Inside a robot's hollow base, a bundle of motor leads rises along the turning axis. Its lower end must be held exactly on that axis while the upper end twists 170° each way.

Datum: the midpoint between two M6 threads, 76 mm apart, in a shelf that faces down.

- The bundle is 18 mm thick and upright. Its centre is 154 mm from the datum, square to the line of the threads.
- It is held with cable ties 19 mm above the shelf's face.
- The shelf supports the part for only 13 mm toward the bundle.
- The leads may hang their whole weight on it: 50 N.
- The ties must not slide or cut the leads.
- Dry and closed in, with some grease. 200 a year.

A flat tongue from the shelf to the axis, turned up at its end, does this with one bend. It is laser-cut from 3 mm S355.

The foot is 98 x 24 mm, with two 6.6 mm holes. The tongue is 40 mm wide, and the outer face of its upright stands 145 mm out. An 18 mm bundle tied against that face has its centre at 154.

Two upright slots, 4 x 12 mm, leave a 12 mm bridge between them. A tie passes through both and round the bundle, and cannot slide up or down past the slots' ends.

The leads twist against the upright's top edge, and the ties bear on the slots' edges. Left square from the laser, these would cut into both, so all of them are rounded to 0.5 mm, on both faces of the sheet.

The weight pulls the part away from the shelf, so only the screws hold it. From the foot's edge to the bundle is 142 mm. With 50 N, the stress is 50 x 142 / (40 x 3² / 6) = 118 MPa, a third of the steel's yield. The end sinks about 3 mm, which the loose leads tolerate.

The model, in build123d:

```python
"""Axis tie bracket, the way up it is fitted. The origin is 3 mm below the brief's datum: the foot's top, at z = 3, lies against the shelf. The bundle's centre is at y = 154."""

import math
from build123d import *

def facing(way, x=0.0, y=0.0, z=0.0):
    """The plane at a point that looks along one of the part's axes. On "-y" its x and y are the part's x and z, on "+x" its y and z."""
    normal, across = {"+x": ((1, 0, 0), (0, 1, 0)), "-x": ((-1, 0, 0), (0, -1, 0)), "+y": ((0, 1, 0), (-1, 0, 0)),
                      "-y": ((0, -1, 0), (1, 0, 0)), "+z": ((0, 0, 1), (1, 0, 0)), "-z": ((0, 0, -1), (1, 0, 0))}[way]
    return Plane((x, y, z), x_dir=across, z_dir=normal)


def corner_arcs(corners, inset=0.0):
    """Start, middle and end of each rounded corner (x, y, r) of an anticlockwise polygon, drawn in by inset."""
    arcs = []
    for before, here, after in zip([corners[-1], *corners], corners, [*corners[1:], corners[0]]):
        point = Vector(here[:2])
        come, go = (point - Vector(before[:2])).normalized(), (Vector(after[:2]) - point).normalized()
        turn = math.atan2(come.cross(go).Z, come.dot(go))
        inward = Vector(-come.Y - go.Y, come.X + go.X).normalized()
        point += inward * (inset / math.cos(turn / 2))
        r = max(here[2] - math.copysign(1, turn) * inset, 0.5) if len(here) > 2 else 0
        leg = r * abs(math.tan(turn / 2))
        arcs.append((point - come * leg, point + inward * math.copysign(r / math.cos(turn / 2) - r, turn), point + go * leg))
    return arcs


def outline(corners, inset=0.0):
    arcs, edges = corner_arcs(corners, inset), []
    for (start, middle, end), (following, _, _) in zip(arcs, [*arcs[1:], arcs[0]]):
        if (end - start).length > 1e-6:
            edges.append(Edge.make_three_point_arc(start, middle, end))
        if (following - end).length > 1e-6:
            edges.append(Edge.make_line(end, following))
    return Wire(edges)


def slab(at, corners, z0, z1, inset=0.0):
    """A rounded polygon on a plane, extruded from z0 to z1."""
    return Solid.extrude(at.offset(z0) * Face(outline(corners, inset)), at.z_dir * (z1 - z0))


def box_of(x0, x1, y0, y1, r=0.0):
    return [(x, y, r) if r else (x, y) for x, y in ((x0, y0), (x1, y0), (x1, y1), (x0, y1))]


PLAN, SIDE, FRONT = facing("+z"), facing("-y"), facing("+x")
WALL_Y = -95
BRACKET_T, BRACKET_HOLES = 3, 76
TAB_W, TAB_R, TIE_RIM = 40, 3, 16  # the upright of a tie bracket: its width, bend radius and rim
TABS = {"short": (16, 24, False), "wide": (16, 24, False), "long": (22, -WALL_Y, False), "deep": (16, 120, True), "axis": (142, 22, True)}
TONGUE = -84  # only for the "wide" kind, which has a second tongue; not used here


def tie_slots(y, lengthwise=False):
    """Two slots with a bridge between them."""
    return [box_of(k - 2, k + 2, y - 6, y + 6, 2) if lengthwise else box_of(-6, 6, y + k - 2, y + k + 2, 2) for k in (-8, 8)]


TONGUE_PLAN = [(-10, TONGUE - TIE_RIM, 6), (10, TONGUE - TIE_RIM, 6), (TAB_W / 2 - 3, 0), (3 - TAB_W / 2, 0)]
kind = "axis"

t, (face, height, lengthwise) = BRACKET_T, TABS[kind]
top = height + TIE_RIM
with BuildPart() as part:
    with BuildSketch():
        RectangleRounded(BRACKET_HOLES + 22, 24, 8)
        with GridLocations(BRACKET_HOLES, 0, 2, 1):
            Circle(3.3, mode=Mode.SUBTRACT)
    extrude(amount=t)
    add(slab(FRONT, [(10, 0), (face + t, 0, TAB_R + t), (face + t, top), (face, top), (face, t, TAB_R), (10, t)], -TAB_W / 2, TAB_W / 2))
    add([slab(SIDE, slot, -face - 2 * t, 0) for slot in tie_slots(height, lengthwise)], mode=Mode.SUBTRACT)
    # The upright's top edge and the slots' edges are rounded on both faces, to spare the leads and the ties
    fillet([e for e in part.edges() if abs((e @ 0.5).X) < TAB_W / 2 - 1 and (e @ 0.5).Z > 2 * TAB_R + t and abs((e @ 0.5).Y - face - t / 2) > 1], 0.5)
    if kind == "wide":
        add(slab(PLAN, TONGUE_PLAN, 0, t))
        add([slab(PLAN, slot, 0, t) for slot in tie_slots(TONGUE)], mode=Mode.SUBTRACT)

result = part.part
```
